A mower shows its state by a line of light round the outer front corner of its left wheel housing. A single lamp feeds it. Datum: the lamp's axis, on the housing's flat top; x forward, y outward.

- Housing outline (x, y, radius): (-77, 49.5, 16), (-9, 49.5, 22), (21, -53.5, 120). The flat top begins 1.6 mm inside it.
- The lamp's board lies 8.9 mm below the top; a 2.8 mm hole leads down to it.
- A trim cap 3 mm high leaves a channel from the edge to 7.8 mm inside the outline. It ends at x = -63.3 on the outer side and at y = -5.8 in front.
- The light should be seen from ahead and from the side, by day as a soft line.
- Sun, rain and the hose; no load. 20,000 a year.

One lamp has to light a whole corner, so the strip must spread the light itself: clear, UV-stabilised polycarbonate, moulded in one piece with its light pipe.

Opal would fail at this: it scatters the light out within a centimetre or two, and the far end lies about 93 mm from the pipe, so there would be a bright spot over the lamp and the corner would stay dark. Clear polycarbonate leads the light on, and the sun yellows the UV-stabilised kind far less. A 45° V-notch 1.3 mm deep across the top, its mouth as wide as the pipe, turns the light along the strip, and a fine texture on the top and outer face lets it out softly. The notch's faces are silvered and lacquered: rain stands in it, and at 45° polycarbonate reflects all light against air (from 39°) but not against water (from 57°). The notch throws half the light the short way, to the end face 5 mm from the pipe, so that face is silvered and lacquered too and sends part of it back under the notch. Whether one lamp is then bright enough by day is still to be tried on a sample.

The pipe is 2.6 mm across and passes the hole with 0.1 mm all round. It ends 1.5 mm above the board, which leaves room for the lamp. The strip is glued to the housing's top, and a closed ring of glue round the pipe keeps water off the board; elsewhere spots will do, since glue on the dark housing swallows light.

The strip runs from 2.8 to 7.5 mm inside the outline, so the cap is 0.3 mm away. At 2.8 mm high it lies just below the cap's top. Its outer face leans in by 12°, and so shows from the side and from above. Two grooves, 1.1 mm wide and 0.6 mm deep, run along the front part and stop about 3 mm from the pipe's axis, clear of the notch.

The mould is gated at an end face that stands 0.4 mm further back, so what remains of the gate can't touch the cap.

CAD program (CadQuery, mm):

```python
"""Light strip left, in its place on the mower: X forward from the rear axle, Y left from the middle, Z up from the ground.

The brief's datum, where the lamp's axis meets the housing's top, lies at (430, 181.5, 244.5)."""

from math import cos, radians, sin, tan
import cadquery as cq

WHEELBASE = 392
KINGPIN_Y = 195
GATE_FLAT = 0.4  # the gated end face stands back so far, and the gate's stub clears the cap
NOTCH = 1.3  # depth of the 45 degree notch over the light pipe: half the pipe's width, so that its mouth spans the pipe
BOARD_T = 1.6
POD_PLAN = [(353, 231, 16), (421, 231, 22), (451, 128, 120)]
AXLE_REAR = 366
AXLE_FRONT = 451
POD_INNER = 88
POD_TOP = 244.5
GEAR_MODULE = 1
GEAR_TEETH = 43
PINION_TEETH = 23
PINION_ANGLE = 20
GEAR_CENTRES = GEAR_MODULE * (GEAR_TEETH + PINION_TEETH) / 2
PINION = (WHEELBASE + GEAR_CENTRES * sin(radians(PINION_ANGLE)), KINGPIN_Y - GEAR_CENTRES * cos(radians(PINION_ANGLE)))
POD_BOARD_TURN = 16
POD_BOARD_Z = 234
POD_SENSOR = (-12.5, 0)
POD_LAMP = (18, 9.5)
POD_BOARD = (
    cq.Location((PINION[0], PINION[1], POD_BOARD_Z))
    * cq.Location((0, 0, 0), (0, 0, 1), POD_BOARD_TURN)
    * cq.Location((-POD_SENSOR[0], 0, 0))
)
STRIP_PEG = (POD_BOARD * cq.Location((*POD_LAMP, 0))).toTuple()[0][:2]
DOWN = (0, 0, -1)

# corners of the pod with their radii, counterclockwise
POD_OUTLINE = [(AXLE_REAR - 0.7, POD_INNER, 8.5), (AXLE_FRONT, POD_INNER, 8.5)] + POD_PLAN[::-1]

outline = cq.Wire.makePolygon([(x, y, 0) for x, y, _ in POD_OUTLINE], close=True)
for x, y, radius in POD_OUTLINE:
    corner = min(outline.Vertices(), key=lambda v: (v.Center() - cq.Vector(x, y, 0)).Length)
    outline = outline.fillet2D(radius, [corner])


def prism(inset, z, height, draft=0):
    """The pod's outline, moved inward by inset, extruded up from z and narrowing by the draft."""
    return (
        cq.Workplane("XY")
        .add(outline)
        .toPending()
        .offset2D(-inset)
        .extrude(height, taper=draft)
        .translate((0, 0, z))
    )


def block(x0, x1, y0, y1, z0, z1):
    return cq.Workplane("XY", origin=(x0, y0, z0)).box(x1 - x0, y1 - y0, z1 - z0, centered=False)


# Clear polycarbonate, finely textured on its top and outer face; the notch and the end face by the pipe are silvered and lacquered
strip = (
    prism(2.8, POD_TOP, 2.8, 12)
    .cut(prism(7.5, 240, 12))
    .intersect(block(367, 460, 176 + GATE_FLAT, 250, POD_TOP - 1, POD_TOP + 5))
)

# grooves along the front, short of the notch
groove_reach = block(412, 460, STRIP_PEG[1] + 3, 250, POD_TOP, POD_TOP + 5)
lean = 0.6 * tan(radians(5))  # each groove wall leans in so far over the groove's depth
for inset in (4, 5.8):
    groove = prism(inset + lean, POD_TOP + 2.2, 1, -5).cut(prism(inset + 1.1 - lean, POD_TOP + 2.2, 1, 5))
    strip = strip.cut(groove.intersect(groove_reach))

# light pipe down to the lamp
pipe_length = POD_TOP - POD_BOARD_Z - BOARD_T - 1
pipe = cq.Solid.makeCone(
    2.6 / 2,
    2.6 / 2 - pipe_length * tan(radians(0.8)),
    pipe_length,
    cq.Vector(*STRIP_PEG, POD_TOP + 0.5),
    cq.Vector(*DOWN),
)
strip = strip.union(cq.Workplane(obj=pipe))

# across the strip, which the board is turned to follow
notch = (
    cq.Workplane("YZ")
    .polyline([(-NOTCH - 1, POD_TOP + 3.8), (0, POD_TOP + 2.8 - NOTCH), (NOTCH + 1, POD_TOP + 3.8)])
    .close()
    .extrude(4, both=True)
    .rotate((0, 0, 0), (0, 0, 1), POD_BOARD_TURN)
    .translate((*STRIP_PEG, 0))
)
strip = strip.cut(notch)

result = strip
```
